This piece on the left of a toy robot's head looks like a headset and clamps the head's two shells together. Origin on the ear axis at the piece's inner face; z outward, y up, x rearward, mm.

- Boss of the head: 21 across, flats 17.2 apart at x ±8.6, standing 5.2 high. It is split along y = 0, and its centre should stay visible.
- On each flat a barb, 2.6 wide and 0.45 proud, has its catching face at z 3.8.
- A strap end, 13 wide and 1.2 thick, comes down on the piece's inner face from x −5.8 to 7.2 and stops at y 13; above y 18 it bends inward over the head, clear of the piece. Its foot reaches z 2.1 and must be held down.
- The headset should have an aerial and a mouth microphone, both dummies, that keep their direction.
- Nothing may stand higher than y 50.
- A child presses it on by hand. 60,000 a year.

A closed ring holds two half bosses together best, so the ring runs right round them with a bore of 21.15 mm, a slip fit. Flats in the bore match the boss and keep aerial and boom from turning. Alone they would also take the piece upside down, but the strap meets its notch only one way up.

The flats must also spring over the barbs. I cut reliefs behind them, which leaves webs about 1 mm thick, and the barbs then catch on a seat at 3.7 mm. A recess outside the seat shows the boss's centre.

ABS suits a sprung, coloured piece, and a moulding with a hollow back keeps the wall near 1.5 mm in a ring 35 mm across and 4.9 mm thick. Between the corners of recess and hollow it thins to 0.8 mm; about 36 mm² is left there, so a push of 50 N shears it at 1.4 MPa, which ABS bears easily. The strap's end lies in a notch of the rim, and its foot is caught inside the hollow.

Aerial and boom are 3 mm thick and hollowed from behind, so they do not sink. The aerial reaches 30.6 mm above the axis.

The part in CadQuery (millimetres):

```python
"""Left earpiece."""

import math
import cadquery as cq

THIN_WALL = 1.5
DRAFT = 1.0
RIB_DRAFT = 0.6
PLAY = 0.15
SEAM_Z = 134
EAR_X = 4.3
EAR_BOSS_D = 21
EAR_FLAT = 8.6
EAR_D = 35
EAR_H = 4.9
EAR_SEAT = 3.7
EAR_RECESS_D = 22.6
ANTENNA = [(0, 14), (12.2, 30.6, 1.5), (15.8, 30.6, 1.5), (18.4, 26.8, 1.5), (12, 9)]  # from the ear's centre
BOOM = [(-14, -2.5), (-28, -8.5, 1.5), (-29.6, -14.2, 1.5), (-11, -10.5)]
BAND_X = (-1.5, 11.5)
BAND_T = 1.2
BAND_END_Z = 147


def slope(degrees):
    return math.tan(math.radians(degrees))


def box(u0, u1, v0, v1):
    return [(u0, v0), (u1, v0), (u1, v1), (u0, v1)]


def grown(points, by):
    """A convex outline moved outward, or inward if by is negative."""
    flat = [cq.Vector(p[0], p[1], 0) for p in points]
    way = math.copysign(1, sum(a.cross(b).z for a, b in zip(flat, flat[1:] + flat[:1])))
    out = []
    for i, p in enumerate(points):
        come = (flat[i] - flat[i - 1]).normalized()
        go = (flat[(i + 1) % len(flat)] - flat[i]).normalized()
        reach = way * by / (1 + come.dot(go))
        radius = [max(p[2] + by, 0.3)] if len(p) == 3 else []
        out.append((p[0] + (come.y + go.y) * reach, p[1] - (come.x + go.x) * reach, *radius))
    return out


def outline(plan, points):
    """Draw a closed outline from a sharp first corner; a point's third number is its corner radius."""
    at = [cq.Vector(p[0], p[1], 0) for p in points]
    plan = plan.moveTo(at[0].x, at[0].y)
    for i in range(1, len(points)):
        if len(points[i]) == 2:
            plan = plan.lineTo(at[i].x, at[i].y)
            continue
        back, on = at[i - 1] - at[i], at[(i + 1) % len(at)] - at[i]
        half = back.getAngle(on) / 2
        cut = min(points[i][2] / math.tan(half), 0.47 * back.Length, 0.47 * on.Length)
        start = at[i] + back.normalized() * cut
        end = at[i] + on.normalized() * cut
        bisector = (back.normalized() + on.normalized()).normalized()
        middle = at[i] + bisector * (cut * (1 - math.sin(half)) / math.cos(half))
        plan = plan.lineTo(start.x, start.y).threePointArc((middle.x, middle.y), (end.x, end.y))
    return plan.close()


def drafted(points, root, tip, draft=DRAFT, true_at=None):
    """A prism that narrows from its root to its tip; the outline holds at the tip, or at true_at."""
    true_at = tip if true_at is None else true_at
    base = outline(cq.Workplane("XY", origin=(0, 0, root)), grown(points, (true_at - root) * slope(draft)))
    top = outline(base.workplane(offset=tip - root), grown(points, (true_at - tip) * slope(draft)))
    return top.loft(ruled=True)


def post(d, root, tip, draft):
    """A round core pin about z, d across at its tip."""
    high = abs(tip - root)
    return cq.Workplane(
        obj=cq.Solid.makeCone(
            d / 2 + high * slope(draft), d / 2, high, cq.Vector(0, 0, root), cq.Vector(0, 0, tip - root)
        )
    )


def turned(points):
    """An outline of (radius, z) turned about z."""
    return outline(cq.Workplane("XZ"), points).revolve(360, (0, 0, 0), (0, 1, 0))


def band_notch():
    x0, x1 = BAND_X[0] - EAR_X - 0.15, BAND_X[1] - EAR_X + 0.15
    y0, y1 = BAND_END_Z - SEAM_Z - 0.4, EAR_D / 2 + 3
    return cq.Workplane("XY", origin=(x0, y0, -1)).box(x1 - x0, y1 - y0, BAND_T + 0.05 + 1, centered=False)


def ear_relief(way):
    """Behind one of the ring's two flats, so that it springs over the barbs."""
    reach = cq.Workplane("XY", origin=(0, 0, -1)).circle((EAR_BOSS_D + 3.2) / 2).extrude(EAR_H + 1)
    behind = box(way * (EAR_FLAT + 1.15), way * EAR_D, -EAR_D, EAR_D)
    return drafted(behind, -1, EAR_SEAT + 0.15, RIB_DRAFT).intersect(reach)


def earpiece(extras=()):
    """A ring about z, its rim on z = 0; the band's end lies in a notch toward +y."""
    r, bore, t = EAR_D / 2, (EAR_BOSS_D + PLAY) / 2, THIN_WALL
    ring = turned([(0, 0), (r, 0), (r - 0.2, EAR_H - 0.5, 2.6), (bore + 1, EAR_H), (0, EAR_H)])
    for shape in extras:
        ring = ring.union(drafted(shape, 0, 3, 4, 0))
        ring = ring.cut(drafted(grown(shape, -1.3), -1, 1.6, 4))
    hollow = turned(
        [(bore + 1.3, -1), (r - t, -1), (r - t - 0.2, EAR_H - 0.4 - t, 1.2), (bore + 1.45, EAR_H - t)]
    )
    flats = drafted(box(-EAR_FLAT - 0.1, EAR_FLAT + 0.1, -r, r), -1, EAR_SEAT + 0.1)
    return (
        ring.cut(hollow)
        .cut(post(2 * bore, -1, EAR_SEAT + 0.2, DRAFT).intersect(flats))
        .cut(post(EAR_RECESS_D, EAR_H + 1, EAR_SEAT, 3))
        .cut(ear_relief(1))
        .cut(ear_relief(-1))
        .cut(band_notch())
    )


result = earpiece([ANTENNA, BOOM])
```
